The low corners of a factory cart scrape along kerbs and fixtures. Design the replaceable guard for the left-hand corner of either end.

- Measured from the cart's middle, the body ends at x 1,500 and y 700, with the corner cut 55 mm in x and 85 in y, and both ends of the cut rounded to a radius of 14. The guard must not stand out beyond that outline.
- It fills an opening in the body's skin from x 1,183 and y 560 outward, between 20 and 36 mm above the floor.
- The plate above the opening is tapped M8 at (1,225, 672), (1,400, 672) and (1,473, 590).
- If the corner snags, the drives can push with 4.6 kN.
- It must come off from below, with nothing hanging under it.

Two per cart, 90 a year, indoors.

A guard that is meant to be scraped should be thick, plain and easy to change. I cut it from 15 mm S355 plate, which sits 21 mm above the floor, 1 mm higher than the body's lower edge.

It needs material only where it can be struck, so it is a band 50 mm wide that follows the side, the cut corner and the end. Its outer edge is flush with the body, and the outer corners are rounded so that it slides off an obstacle. It starts 2 mm inside the opening to allow for the welded skin.

Three countersunk M8 screws hold it from below, with their heads sunk out of reach of the floor. If all friction is lost, 4,600 N over three thread sections of 36.6 mm² is 42 MPa in shear. Paint would be scraped off at once, so the part is zinc-plated.

The model, in OpenSCAD:

```openscad
/*
Left skid, for the corner on the left as one looks outward from the cart's middle.

Drawn upside down: z = 0 is the face against the plate above, z points to the floor, and y is the brief's y with its sign reversed.
*/

$fn = 96;

LENGTH = 3000;
WIDTH = 1400;
CORNER_X = 55;  // the cut corners
CORNER_Y = 85;
CORNER_R = 8;
SKIN = 6;
HEAVY = 15;
END_X = LENGTH / 2;
SIDE_Y = WIDTH / 2;
SKID_X = 1183;
SKID_Y = 560;
SKID_W = 50;
SKID_SCREWS = [[1225, 672], [1400, 672], [1473, 590]];
THREAD = 8;
CLEARANCE = 9;
SUNK_HEAD = 2.24;  // ISO 10642: times the thread

x0 = SKID_X + 2;
y0 = SKID_Y + 2;
eps = 0.01;

module countersunk(points, top) {
    head_r = SUNK_HEAD * THREAD / 2 + 0.04;
    for (p = points)
        translate([p[0], p[1], 0]) {
            translate([0, 0, -eps])
                cylinder(h = top + 2 * eps, d = CLEARANCE);
            translate([0, 0, top - head_r])
                cylinder(h = head_r + eps, r1 = 0, r2 = head_r + eps);
        }
}

// The two ends of a cut corner, that far inside the body's outline.
function corner_points(inset) =
    let (slant = atan2(CORNER_Y, CORNER_X))
    [
        [END_X - inset, SIDE_Y - CORNER_Y - inset * tan(45 - slant / 2)],
        [END_X - CORNER_X - inset * tan(slant / 2), SIDE_Y - inset]
    ];

// A quarter of the body, that far inside its outline, with the cut corner rounded.
module body_quarter(inset) {
    r = CORNER_R + SKIN;
    offset(r = r)
        offset(delta = -r)
            polygon(concat(
                [[0, 0], [END_X - inset, 0]],
                corner_points(inset),
                [[0, SIDE_Y - inset]]
            ));
}

module outline() {
    intersection() {
        difference() {
            body_quarter(0);
            body_quarter(SKID_W);
        }
        translate([x0, y0])
            square([END_X - x0 + 1, SIDE_Y - y0 + 1]);
    }
}

mirror([0, 1, 0])
    difference() {
        linear_extrude(height = HEAVY)
            outline();
        countersunk(SKID_SCREWS, HEAVY);
    }
```
